In the frame of a three-pole high-voltage switch, two steel side plates stand 1147.3 mm apart. A cross rail between them carries one row of three porcelain posts. Each frame has three such rails, so 120 are needed a year.

- Measured from the front plate's inner face, the posts stand at 272.3, 577.3 and 882.3 mm.
- A post is 160 mm high and stands on a round foot of 84 mm. It has one M12 thread, 25 mm deep, in the middle of that foot; the screw comes from the rail's far side.
- In a short circuit a post's top is pulled along the rail with about 1.2 kN.
- The poles must be lined up with their contacts when they are fitted.
- The rail also ties the two plates together. It sits in a ventilated, heated room of an outdoor house.

The rail needs a flat face for an 84 mm foot and an open back for a spanner. A stock channel 100 × 45 × 6 mm offers both. It is sawn square to 1147.3 mm, drilled, welded between the plates and painted.

The flanges make it stiff against the posts' pull. 1.2 kN acting 176 mm from the section's centroid is 211 N m. Two neighbouring phases push each other apart, so their posts are pulled opposite ways and the rail between them carries all of it: 211 000 / 6040 gives about 35 MPa, which is little for mild steel. Welded ends lower it further.

Each post has a 13.5 mm hole in the middle of the web. The M12 screw has 0.75 mm of play all round, which lets a pole be shifted until its blade meets its contact. A 25 mm screw leaves 19 mm in the post's thread and doesn't reach its bottom.

The model, in CadQuery:

```python
"""Switch channel, about the middle of its length; the front plate's inner face is at x = -573.65."""

import cadquery as cq

BASE_WALL = 6
POLE_PITCH = 305
POLE_Y = [990 + POLE_PITCH * k for k in (-1, 0, 1)]
CHANNEL_W = 100
FRAME_FLANGE = 45
DRIVE_Y, REAR_PLATE_Y, SIDE_T = 400, 1560, 12.7


def channel(length, w, h, wall=BASE_WALL):
    """Rolled channel along x, its back on y = 0 and its lower flange on z = 0."""
    return (
        cq.Workplane("YZ", origin=(-length / 2, 0, 0))
        .polyline([(0, 0), (w, 0), (w, wall), (wall, wall), (wall, h - wall), (w, h - wall), (w, h), (0, h)])
        .close()
        .extrude(length)
    )


length = REAR_PLATE_Y - DRIVE_Y - SIDE_T
holes = (
    cq.Workplane("XZ")
    .pushPoints([(y - REAR_PLATE_Y + length / 2, CHANNEL_W / 2) for y in POLE_Y])
    .circle(13.5 / 2)
    .extrude(-BASE_WALL)
)
rail = channel(length, FRAME_FLANGE, CHANNEL_W).cut(holes)

result = rail
```
